Two plates, 800 a year, tie the end blocks of a pump's press frame together and share a pull of 28.6 kN (68.9 N/mm² × 415.5 mm²), or 34.4 kN when the overload key shears; they also guide a bronze carrier that slides between them and presses sideways with about 0.6 kN (an estimated 27 N m over 44 mm). From the lower block's underside, the 100 mm deep blocks span 0 to 40 and 489 to 539 mm, with 10 mm dowels on the centre line at 11, 29, 504 and 528 mm and M8 threads 21 mm to either side, while the carrier runs from 217 to 489 mm. Sheet covers lie flat on the outer faces, fixed at 110 and 470 mm, two sensors sit inside the right plate at 210 and 470 mm, 41 mm behind the centre line, each on two M3 screws 19 mm apart along the plate's length, with leads leaving at 47 mm, and users want to mount valves near the top.

Screw heads, not tension, set the thickness. An M8 cap head is 8 mm high and must lie below the cover, so it sinks 8.5 mm; 3 mm left under it makes 11.5 mm. At a row of frame holes 743 mm² remains, and half of 34.4 kN gives only 23 MPa there.

C45 steel is milled, stress-relieved, ground and nickel-plated. The carrier slides on the inner face, so that face has to be flat and stay flat. The dowel holes are 10 mm, a sliding fit on pins held tight in the blocks, and the plate can be taken off them.

All frame holes are symmetrical about the centre line, so one part fits either side. The sensor holes and the 10 mm hole for their leads are simply unused on the left. M4 threads take the cover screws. Of four M5 threads at 497 and 516 mm, 35 mm either side of the centre line, the front two take valve brackets.

The part in CadQuery (millimetres):

```python
"""Side plate."""

import cadquery as cq

CLEAR = {3: 3.4, 4: 4.5, 5: 5.5, 6: 6.6, 8: 9}
BOTH = (1, -1)
BLOCK_D = 100
PLATE_T = 11.5
FRAME_Z, FRAME_TOP = 80, 619
MOUNT_H = 50
MOUNT_Z = FRAME_TOP - MOUNT_H
BOLT_Y = 21
BOLT_SINK = (14, 8.5)
BEARING_ROWS, MOUNT_ROWS = (11, 29), (15, 39)  # above each block's underside
FRAME_ROWS = [FRAME_Z + z for z in BEARING_ROWS] + [MOUNT_Z + z for z in MOUNT_ROWS]
DOWEL = 10
COVER_SCREWS = (190, 550)
BRACKET_Y, BRACKET_Z = 35, (577, 596)  # tapped holes for valve brackets
STROKE = 248
OVERRUN = 2
TRAVEL = STROKE + 2 * OVERRUN
CARRIER_H = 20
NUT_Z = MOUNT_Z - TRAVEL - CARRIER_H
FLAG = [(-11, 4), (18, 4), (18, -9), (34.5, -9), (34.5, 3), (26, 3), (26, 16), (-11, 16)]
SENSOR_Y, SENSOR_Z, SENSOR_EARS = 41, (NUT_Z + OVERRUN + FLAG[3][1], NUT_Z + OVERRUN + STROKE + FLAG[4][1]), 9.5
WIRE_Z, WIRE_HOLE = 127, 10


def plate_holes():
    """Hole centres of a side plate: x runs up from its foot. Either plate fits either side."""
    places = {"bolts": [(z, s * BOLT_Y) for z in FRAME_ROWS for s in BOTH],
              "dowels": [(z, 0) for z in FRAME_ROWS],
              "covers": [(z, 0) for z in COVER_SCREWS],
              "brackets": [(z, s * BRACKET_Y) for z in BRACKET_Z for s in BOTH],
              "sensors": [(z + s * SENSOR_EARS, -SENSOR_Y) for z in SENSOR_Z for s in BOTH],
              "wires": [(WIRE_Z, -SENSOR_Y)]}
    return {name: [(z - FRAME_Z, y) for z, y in some] for name, some in places.items()}


at = plate_holes()
plate = (
    cq.Workplane("XY")
    .box(FRAME_TOP - FRAME_Z, BLOCK_D, PLATE_T, centered=(False, True, False))
    .faces(">Z").workplane(origin=(0, 0, 0))
    .pushPoints(at["bolts"])
    .cboreHole(CLEAR[8], BOLT_SINK[0], BOLT_SINK[1])
)
for name, d in (("dowels", DOWEL), ("covers", 4), ("brackets", 5), ("sensors", 3), ("wires", WIRE_HOLE)):
    plate = plate.pushPoints(at[name]).hole(d)

result = plate
```
